The forearm carries a robot's wrist and J5 drive. 400 yearly; splashes.

Datum, mm: J4 axis, x counted from the elbow axis; y along J5.

- J4 gearbox: flange Ø142 at x 207, 12 M5 and, at z −66, a Ø3 dowel on Ø132; Ø35 cable tube on the axis. Peak 213 N·m.
- J5 gearbox, x 680: flange Ø90, y −64 to −50, 12 M3 and, at x 722, a Ø3 dowel on Ø84; its Ø70 output continues toward +y.
- J5 motor plate: y −48, four M5 on 46 × 78 round x 542. Motor: axis at x 540, 60 square, 90 long toward +y.
- Belt cover: face y −72; M4 at x/z 522/±55.5, 594/±42, 640/±39, 717/±38.
- Hatch: y 58, x 400; M4 on 154 × 54, quarter-points of the long sides and middles of the ends included.
- Cable ramp: M4 at 599/−64/±12. Hose clamp: M4 at 585/10/±12, facing +x.
- Wrist swings ±130°: tail radius 96 beyond y 25; Ø99 ring, 71 to 94 from J5.

From the root to the motor the forearm is a closed box with 6 mm walls. That suits torsion, and leaves room for cables and motor. It is A356, sand-cast flat round one core, which is held at the hatch and the belt case.

The wrist needs the space beside J5, so only one cheek goes on to it. Between nose and J5 its neck is solid, 60 × 21.5 mm, but thins to 14.5 mm beside the nose. J4's peak gives 213,000 / (0.28 × 60 × 14.5²) = 60 MPa of shear there; a rib from the nose stiffens it further.

The main body ends at x 579, 101 mm from J5, so the wrist's tail passes with 5 mm to spare. A pad for the hose clamp stands 6 mm farther out, but stays below the tail.

The hatch's screws go into bosses inside the wall, so the holes end blind and let no water in. Root, belt side and hatch face are milled, and pilots centre both gearboxes.

CAD program (FreeCAD, mm):

```python
"""Forearm."""

import math
import FreeCAD as App
import Part
from FreeCAD import Vector

X, Y, Z = Vector(1, 0, 0), Vector(0, 1, 0), Vector(0, 0, 1)


class Wave:
    """A hollow strain-wave unit, measured from the back of its flange."""
    def __init__(self, flange, flange_t, circle, angles, ring):
        self.flange = flange
        self.flange_t = flange_t
        self.circle = circle
        self.angles = angles
        self.ring = ring


def belt_centres(pitch, teeth, driver, driven):
    """The distance between the two pulleys of a toothed belt."""
    straight = (teeth - (driver + driven) / 2) * pitch / 2
    return round(straight - ((driven - driver) * pitch / math.pi) ** 2 / (8 * straight), 1)


def across(axis):
    return (Y, Z) if abs(axis.x) > 0.9 else (X, Z) if abs(axis.y) > 0.9 else (X, Y)


def evenly(count, first=0):
    return tuple(first + 360 * k / count for k in range(count))


def circle(centre, axis, d, angles):
    u, v = across(axis)
    return [Vector(centre) + (u * math.cos(math.radians(a)) + v * math.sin(math.radians(a))) * (d / 2) for a in angles]


def grid(centre, axis, wide, high):
    u, v = across(axis)
    return [Vector(centre) + u * (i * wide / 2) + v * (j * high / 2)
            for i, j in ((1, 1), (-1, 1), (-1, -1), (1, -1)) if (wide or i > 0) and (high or j > 0)]


def dowel_hole(centre, out, d, angle, dowel):
    """The tight hole for the dowel that clocks a reducer, on a circle about its axis."""
    shank, long = dowel
    return circle(centre, out, d, [angle]), out, shank - DOWEL_PRESS, long + 0.5, "reamed"


def mirrored(half):
    """An outline from its upper half."""
    return half + [(u, -v, *r) for u, v, *r in half[::-1] if v]


def box(u0, u1, v0, v1, r=0):
    return [(u0, v0, r), (u1, v0, r), (u1, v1, r), (u0, v1, r)]


def around(centre, size, r):
    return box(centre[0] - size[0] / 2, centre[0] + size[0] / 2, centre[1] - size[1] / 2, centre[1] + size[1] / 2, r)


FORE = 680                      # J3 to the wrist centre, along J4
DRAFT, STOCK = 1.2, 3           # sand casting: degrees, and machining stock
PITCH = {3: 0.5, 4: 0.7, 5: 0.8}
WRIST_DOWEL = (3, 3.5)          # its shank's diameter and length
DOWEL_PRESS = 0.01
MARK_L = 12
SW4 = Wave(142, 18, 132, evenly(12, 15), 110)
SW5 = Wave(90, 14, 84, evenly(12, 15), 70)
BELT5_CENTRES = belt_centres(5, 84, 26, 30)     # HTD 420-5M-9, in H5M grooves to ISO 13050
ALU_WALL = 7
OUT4_X = 207
TUBE4_D = 35
ROOT_R, ROOT_X = 80, (204, 227)
FORE_ROWS = [(214, -58, 56, 66, 31, 31), (300, -64, 56, 66, 36, 34), (420, -77, 55, 66, 32, 32), (505, -85, 54, 67, 16, 30),
             (570, -85, 53, 59, 16, 28), (625, -85, 53, 45, 16, 24), (660, -85, 53, 41, 16, 22)]  # x, y0, y1, half height, near and far corner
SEAM_X, BULKHEAD_X, NOSE_X, RIM_Y, CHEEK_Y = 503, 496, 579, -72, -52
CAP = box(FORE - 68, FORE + 60, -54, 54, 46)
CAP_BACK = -42
NECK_H, NECK_FROM, NOSE_PAD_X = 30, 592, NOSE_X + 6      # the cheek is solid between nose and J5, where the wrist doesn't swing
NOSE_RIB, NOSE_RIB_H = [(NOSE_X - 4, -50), (618, -50), (618, CAP_BACK - 1), (NOSE_PAD_X, -22, 10), (NOSE_PAD_X, 20, 3), (NOSE_X - 4, 22)], 18
MOTOR5_X = FORE - BELT5_CENTRES
LEDGE_Y = -48
BACK5_Y = -64
TUB = mirrored([(FORE + 47, 47, 46.9), (FORE - 20, 47, 30), (FORE - 34, 33, 12), (582, 33, 6), (576, 49, 8), (508, 49, 6)])
HATCH5_X = 400
HATCH5_Y = 58
HATCH5 = (170, 68)
HATCH5_CUT = (136, 40)
HATCH5_PITCH = (154, 54)
HATCH5_BOSS_R, HATCH5_BOSS_DEEP = 5, 14     # bosses inside keep the hatch's screw holes blind

# Seats: the mouth, the way it faces, and the bores as (diameter, depth below the mouth), the widest first
ROOT_SEAT = ((ROOT_X[0], 0, 0), -X, [(SW4.flange, OUT4_X - ROOT_X[0]), (TUBE4_D + 5, 6), (TUBE4_D, 30)])
UNIT5_SEAT = ((FORE, BACK5_Y, 0), -Y, [(SW5.flange, SW5.flange_t), (SW5.ring + 3, CAP_BACK - BACK5_Y + 2)])

# Patterns of like holes: their mouths, the way these face, diameter, depth and kind
ROOT_TAPS = (circle((OUT4_X, 0, 0), X, SW4.circle, SW4.angles), -X, 5, 13.5, "tapped")
ROOT_DOWEL = dowel_hole((OUT4_X, 0, 0), -X, SW4.circle, 270, WRIST_DOWEL)
UNIT5_DOWEL = dowel_hole((FORE, BACK5_Y + SW5.flange_t, 0), -Y, SW5.circle, 0, WRIST_DOWEL)
UNIT5_TAPS = (circle((FORE, BACK5_Y + SW5.flange_t, 0), Y, SW5.circle, SW5.angles), -Y, 3, 9, "tapped")
LEDGE_TAPS = (grid((MOTOR5_X + 2, LEDGE_Y, 0), Y, 46, 78), -Y, 5, 12, "tapped")
RIM_TAPS = ([p for x, high in ((522, 111), (594, 84), (FORE - 40, 78), (FORE + 37, 76)) for p in grid((x, RIM_Y, 0), Y, 0, high)], -Y, 4, 10, "tapped")
HATCH5_TAPS = ([p for wide in (HATCH5_PITCH[0], HATCH5_PITCH[0] / 2, 0) for p in grid((HATCH5_X, HATCH5_Y, 0), Y, wide, HATCH5_PITCH[1])]
               + grid((HATCH5_X, HATCH5_Y, 0), Y, HATCH5_PITCH[0], 0), Y, 4, 8, "tapped")
RAMP_TAPS = (grid((NECK_FROM + 7, BACK5_Y, 0), Y, 0, 24), -Y, 4, 10, "tapped")
CLAMP_Y = 10
CLAMP_PITCH = 24
CLAMP_TAPS = (grid((NOSE_PAD_X, CLAMP_Y, 0), X, 0, CLAMP_PITCH), X, 4, 8, "tapped")
FORE_MARKS = [((ROOT_X[0], ROOT_R - 3, 0), -X, Y), ((FORE, CAP_BACK, 51), Y, Z)]
LEDGE = box(507, 577, -48, 48, 6.5)


def outline(corners, origin=Vector(0, 0, 0), u=X, v=Y):
    """A closed wire from corners (u, v) or (u, v, radius)."""
    origin = Vector(origin)
    points, ends = [origin + u * c[0] + v * c[1] for c in corners], []
    for k, (p, corner) in enumerate(zip(points, corners)):
        r = corner[2] if len(corner) > 2 else 0
        if not r:
            ends.append((p,))
            continue
        a = (points[k - 1] - p).normalize()
        b = (points[(k + 1) % len(points)] - p).normalize()
        half = a.getAngle(b) / 2
        middle = (a + b).normalize()
        ends.append((p + a * (r / math.tan(half)), p + middle * (r * (1 / math.sin(half) - 1)), p + b * (r / math.tan(half))))
    edges = []
    for this, following in zip(ends, ends[1:] + ends[:1]):
        if len(this) > 1:
            edges.append(Part.Arc(*this).toShape())
        if (this[-1] - following[0]).Length > 1e-6:
            edges.append(Part.LineSegment(this[-1], following[0]).toShape())
    return Part.Wire(edges)


def inset(corners, d):
    """The corners of a counter-clockwise outline, moved in by d."""
    moved = []
    for k, (u, v, *r) in enumerate(corners):
        before, after = corners[k - 1], corners[(k + 1) % len(corners)]
        a = Vector(u - before[0], v - before[1], 0).normalize()
        b = Vector(after[0] - u, after[1] - v, 0).normalize()
        shift = Z.cross(a + b) * (d / (1 + a.dot(b)))
        moved.append((u + shift.x, v + shift.y, *[q and q - math.copysign(d, a.cross(b).z) for q in r]))
    return moved


def prism(corners, axis, start, end):
    """Extrudes an outline from one station to another."""
    u, v = across(axis)
    return Part.Face(outline(corners, axis * start, u, v)).extrude(axis * (end - start))


def drawn(corners, high):
    """A prism along Z that narrows to both sides of the parting at z = 0."""
    narrow = inset(corners, high * math.tan(math.radians(DRAFT)))
    return Part.makeLoft([outline(narrow, Z * -high), outline(corners), outline(narrow, Z * high)], True, True)


def turn(profile, axis=Z, centre=(0, 0, 0)):
    """Revolves corners (radius, station along the axis)."""
    out = -Z if abs(axis.y) > 0.9 else -across(axis)[0]
    return Part.Face(outline(profile, centre, out, axis)).revolve(Vector(centre), axis, 360)


def rod(d, start, end, axis=Z, centre=(0, 0, 0)):
    return Part.makeCylinder(d / 2, end - start, Vector(centre) + axis * start, axis)


def boss(tip, out, r, length, edge=2):
    """A cast boss, drafted, with a rounded rim."""
    return turn([(0, -length), (r + length * 0.04, -length), (r, 0, edge), (0, 0)], out, tip)


def drill(at, out, d, depth, kind):
    """Tools for a pattern of holes. Threads stand at their major diameter, with the tap drill's run-on below."""
    if kind == "tapped":
        core, deep = round(d - PITCH[d], 1) / 2, depth + 3 * PITCH[d]
    else:
        core, deep = (round(d, 1) - 0.25) / 2, depth + 1
    profile = [(0, 2), (d / 2, 2), (d / 2, -depth), (core, -depth), (core, -deep), (0, -deep - 0.6 * core)]
    return [turn(profile, out, p) for p in at]


def bore(at, out, steps, lead=0.8):
    """The tool for a stepped seat with a lead-in chamfer."""
    r = steps[0][0] / 2
    profile, top = [(0, STOCK + 1), (r + lead, STOCK + 1), (r + lead, 0), (r, -lead)], 0
    for d, depth in steps:
        if top:
            profile.append((d / 2, -top))
        profile.append((d / 2, -depth))
        top = depth
    return turn(profile + [(0, -top)], out, at)


def face_off(at, out, d, stock=STOCK + 3):
    """Machines a round face."""
    return rod(d, 0, stock, out, at)


def notch(at, out, way, wide=4):
    """A zero mark: a notch in a face, from a place out over the rim. At an axis's zero, one gauge key lies in the notches of both its links."""
    a = Vector(at) - out * wide
    b = a + way * MARK_L
    along, side = way * (wide / 2), out.cross(way) * (wide / 2)
    edges = [Part.Arc(a + side, a - along, a - side).toShape(), Part.LineSegment(a - side, b - side).toShape(),
             Part.Arc(b - side, b + along, b + side).toShape(), Part.LineSegment(b + side, a + side).toShape()]
    return Part.Face(Part.Wire(edges)).extrude(out * (wide + 1))


def section(x, u0, u1, v0, v1, radii):
    """A rounded outline across X whose sides lean in from the parting at v = 0; radii run counter-clockwise from (u1, v1)."""
    t = math.tan(math.radians(DRAFT))
    return outline([(u1, 0), (u1 - t * v1, v1, radii[0]), (u0 + t * v1, v1, radii[1]),
                    (u0, 0), (u0 - t * v0, v0, radii[2]), (u1 + t * v0, v0, radii[3])], X * x, Y, Z)


def eased(rows, count):
    """Rows at even steps, on curves that pass through the given ones and never overshoot them."""
    rates = [[(v - u) / (b[0] - a[0]) for u, v in zip(a, b)] for a, b in zip(rows, rows[1:])]
    slopes = [rates[0], *([2 * p * q / (p + q) if p * q > 0 else 0 for p, q in zip(a, b)] for a, b in zip(rates, rates[1:])), rates[-1]]
    for i in range(count):
        s = rows[0][0] + (rows[-1][0] - rows[0][0]) * i / (count - 1)
        k = max(k for k in range(len(rows) - 1) if rows[k][0] <= s)
        h = rows[k + 1][0] - rows[k][0]
        t = (s - rows[k][0]) / h
        yield [(1 + 2 * t) * (1 - t) ** 2 * a + t * (1 - t) ** 2 * h * p + t * t * (3 - 2 * t) * b + t * t * (t - 1) * h * q
               for a, b, p, q in zip(rows[k], rows[k + 1], slopes[k], slopes[k + 1])]


def fore_loft(wall=0):
    sections = [section(x, y0 + wall, y1 - wall, wall - h, h - wall, [r - wall for r in (far, near, near, far)])
                for x, y0, y1, h, near, far in eased(FORE_ROWS, 16)]
    return Part.makeLoft(sections, True, False, False, 8)


def fore_shell():
    """The whole forearm with its belt cover on."""
    return fore_loft().common(drawn([(200, -100), (700, -100), (700, CHEEK_Y), (NOSE_X, CHEEK_Y, 10), (NOSE_X, 58, 18),
                                     (NOSE_X - 30, 58), (NOSE_X - 30, 100), (200, 100)], 80))


def fore_skin():
    cheek = prism(CAP, Y, RIM_Y - 6, CAP_BACK + 2)
    cheek = cheek.common(drawn(box(590, 760, RIM_Y - 10, CAP_BACK), 60))
    cheek = cheek.cut(turn([(76, CHEEK_Y - 1), (59, CHEEK_Y + 2.5), (58, -30), (76, -30)], Y, (FORE, 0, 0)))
    skin = fore_shell().multiFuse([
        cheek,
        drawn(box(NOSE_X - 4, FORE - 50, BACK5_Y, CAP_BACK - 0.5), NECK_H),
        drawn(NOSE_RIB, NOSE_RIB_H),
        turn([(0, ROOT_X[0] - STOCK), (ROOT_R, ROOT_X[0] - STOCK), (ROOT_R, ROOT_X[1], 4), (0, ROOT_X[1] + 4)], X),
        prism(around((HATCH5_X, 0), (HATCH5[0] + 2, HATCH5[1] + 2), 14), Y, 40, HATCH5_Y + STOCK),
    ]).removeSplitter()
    return skin.cut(prism(box(SEAM_X + 2, 760, -80, 80), Y, RIM_Y - STOCK, -110))


def fore_room():
    room = fore_loft(ALU_WALL - 1)
    room = room.common(prism([(ROOT_X[1] + 2, -90), (BULKHEAD_X, -90), (BULKHEAD_X, LEDGE_Y + 10, 4), (NOSE_X - 6, LEDGE_Y + 10, 4),
                              (NOSE_X - 6, 49, 8), (BULKHEAD_X, 49), (BULKHEAD_X - 6, 47), (ROOT_X[1] + 2, 47)], Z, -70, 70))
    room = room.cut([boss(p - Y * HATCH5_BOSS_DEEP, -Y, HATCH5_BOSS_R, 6) for p in HATCH5_TAPS[0]])
    return room.multiFuse([
        prism(around((HATCH5_X, 0), HATCH5_CUT, 12), Y, 30, 80),
        prism(TUB, Y, BACK5_Y, -100),
        prism(box(560, NECK_FROM, -32, 32, 6), Y, -57, -100),
        rod(SW5.flange - 6, BACK5_Y - 1, BACK5_Y + SW5.flange_t - STOCK, Y, (FORE, 0, 0)),
        prism(box(510, 574, -47, 47, 6), Y, LEDGE_Y - 2, -60),
        prism(mirrored([(NOSE_X - 7, 31.5, 2), (MOTOR5_X + 17, 31.5, 2), (MOTOR5_X + 17, 45, 4), (MOTOR5_X - 14, 45, 4),
                        (MOTOR5_X - 14, 31.5, 2), (508.5, 31.5, 2)]), Y, -58, -30),
        rod(SW5.ring - 4, -60, -30, Y, (FORE, 0, 0)),
    ]).removeSplitter()


forearm = fore_skin().cut(fore_room())
for tool in (
    face_off((ROOT_X[0], 0, 0), -X, 2 * ROOT_R + 4),
    prism(box(SEAM_X, 760, -80, 80), Y, RIM_Y, -110),
    prism(box(300, 500, -50, 50), Y, HATCH5_Y, HATCH5_Y + 5),
    prism(LEDGE, Y, LEDGE_Y, RIM_Y - 1),
    bore(*ROOT_SEAT),
    bore(*UNIT5_SEAT),
):
    forearm = forearm.cut(tool)

holes = []
for pattern in (ROOT_TAPS, ROOT_DOWEL, UNIT5_TAPS, UNIT5_DOWEL, LEDGE_TAPS, RIM_TAPS, HATCH5_TAPS, RAMP_TAPS, CLAMP_TAPS):
    holes += drill(*pattern)
forearm = forearm.cut(holes)
forearm = forearm.cut([notch(*mark) for mark in FORE_MARKS])

result = forearm.removeSplitter()
Part.show(result)
```
